The pole closes the upper end of a valve tube, 8 mm inside and 9 outside, against 10 bar, and attracts a 7.4 mm plunger whose end stands 3.5 below the tube's top, the datum, and rises by 0.2 without touching. Over it slides a coil stack with 9.3 mm holes, up to 27.5, then a wave washer 0.8 high, a washer 1.6 thick with a 6.4 hole and an M6 nut 6 high, whose clamping force at 1.5 Nm must not pull on the tube. Through its middle runs a 3 mm adjusting screw from 0 to 43, with an M3 thread on its top 13 and an O-ring 1.5 x 1 on a neck 1.6 mm in diameter at 2; a 3 mm spring pushes on it from below, and 3,000 poles are needed a year.

It carries flux and touches gas, so it is stainless 430, turned from both ends and annealed. A 7.95 mm spigot enters the tube by 3 mm, which leaves a gap of 0.5 mm to the shut plunger and 0.3 mm to the lifted one. Above, the pole has the tube's 9 mm diameter, so the coil slides over both. A laser weld round their seam, at the datum, holds the pole and seals the tube; it takes no filler, so no bead stands in the coil's way.

A shoulder at 28.3 takes the washer. The nut therefore clamps against the pole itself, and only the wave washer presses on the stack. 1.5 Nm gives about 1,250 N, or some 160 MPa with torsion in the 4.6 mm relief, the weakest section.

The lower 10 mm of the bore is reamed to 3.175 and squeezes the O-ring by 20%. A 3.1 mm bore follows, and only the last 5 mm is threaded M3. The screw goes in from below, and its plain stem cannot pass that thread, so gas pressure cannot drive it out. A sharp 3.175 mm edge at the bore's lower mouth can cut the O-ring, 3.5 mm outside, on its way in. The mouth therefore has a smooth lead-in at 20° to the axis, 3.7 mm in diameter at the face and 0.72 mm deep.

CAD program (FreeCAD, mm):

```python
"""Pole."""

import FreeCAD as App
import Part
from FreeCAD import Vector

PITCH = {2.5: 0.45, 3: 0.5, 4: 0.7, 5: 0.5, 6: 1}  # metric threads; the M5 is fine
EDGE, LEAD_IN = 0.3, 0.7  # broken edges; chamfer of a stud, in pitches
SLIP = 0.05  # play of what slides into a bore
POLE_GAP = 0.5
GUIDE_DEPTH = 3
PLUNGER_L = 21.5
ADJUSTER_M = 3
POLE_BORE, POLE_THREAD, SEAL_BORE, SEAL_BORE_L = 3.1, 5, 3.175, 10  # the seal's bore is reamed 1/8 inch
MOUTH_D, MOUTH_L = 3.7, 0.72  # smooth lead-in for the O-ring, at 20 degrees to the axis
BOSS_H = 7.5
SLEEVE_D, SLEEVE_BORE, SLEEVE_H = 9, 8, 22
POLE_M = 6
POLE_STUD = 9
WAVE_H = 0.8
FLUX_T = 4
CAN_H = 38
RELIEF = {3: (2.3, 0.9), 6: (4.6, 1.6)}  # thread reliefs: diameter, width
POLE_FACE = PLUNGER_L - GUIDE_DEPTH + POLE_GAP
POLE_L = BOSS_H + FLUX_T + CAN_H + WAVE_H - SLEEVE_H  # nut (1.5 Nm) and washer seat on it; only the wave washer pulls on the tube


def rod(d, z0, z1):
    """A round feature on the z axis."""
    return Part.makeCylinder(d / 2, z1 - z0, Vector(0, 0, z0))


def rim(part, z):
    """The largest circular edge at a height."""
    circles = [e for e in part.Edges if isinstance(e.Curve, Part.Circle) and abs(e.CenterOfMass.z - z) < 0.01]
    return max(circles, key=lambda e: e.Curve.Radius)


face, (neck_d, neck_l) = POLE_FACE - SLEEVE_H, RELIEF[POLE_M]
spigot = rod(SLEEVE_BORE - SLIP, face, 0)
spigot = spigot.makeChamfer(EDGE, [rim(spigot, face)])
body = rod(SLEEVE_D, 0, POLE_L)
neck = rod(neck_d, POLE_L, POLE_L + neck_l)
stud = rod(POLE_M, POLE_L + neck_l, POLE_L + POLE_STUD)
stud = stud.makeChamfer(LEAD_IN * PITCH[POLE_M], [rim(stud, POLE_L + POLE_STUD)])
pole = body.multiFuse([spigot, neck, stud]).removeSplitter()
pole = pole.cut(rod(ADJUSTER_M, face, POLE_L + POLE_STUD))
pole = pole.cut(rod(POLE_BORE, face, POLE_L + POLE_STUD - POLE_THREAD))
pole = pole.cut(rod(SEAL_BORE, face, face + SEAL_BORE_L))
pole = pole.cut(Part.makeCone(MOUTH_D / 2, SEAL_BORE / 2, MOUTH_L, Vector(0, 0, face)))

result = pole
Part.show(result)
```
